A laptop stand has two hinges that share one pin design, so we need 6,000 a year. At each hinge, two fixed boards 15 mm thick stand with their inner faces 64.4 mm apart. Between them turn two arms, each 18 mm thick, with their outer faces 61 mm apart. The pin must stay put in the fixed boards while the arms turn on it. Nothing may stick out past the outer faces, because hands go there.

With 6 kg on the stand, each arm loads the pin with 184 N. All the boards are MDF and will be bored to suit your diameter. Keep that small, as the arm's end is only 28 mm wide. The stand is used indoors and wiped with a damp cloth.

Bending sets the diameter. From the middle of an arm to the middle of its fixed board is 18.2 mm, so 184 N gives 3.3 N·m. In a 6 mm rod that is about 158 MPa, which even soft stainless 304 stands. A 5 mm rod would see about 270 MPa and could take a set.

The outer faces are 94.4 mm apart. At 94 mm long, the pin ends 0.2 mm inside each of them. It is sawn from bright 304 rod, which needs no coating against a damp cloth and turns smoothly in the arms as drawn.

The pin has no head or clip: the fixed boards are bored slightly under 6 mm and grip it, and the arms slightly over. A diamond knurl, 12 mm long, adds grip on the end that goes in last. Each end has a 0.5 mm chamfer, so it enters the tight holes without tearing the board.

The model, in CadQuery:

```python
"""Pin. The 12 mm knurl on one end is not modelled."""

import cadquery as cq

PIN_D, PIN_LENGTH, CHAMFER = 6, 94, 0.5

result = (
    cq.Workplane("XY")
    .circle(PIN_D / 2)
    .extrude(PIN_LENGTH / 2, both=True)
    .edges("%CIRCLE")
    .chamfer(CHAMFER)
)
```
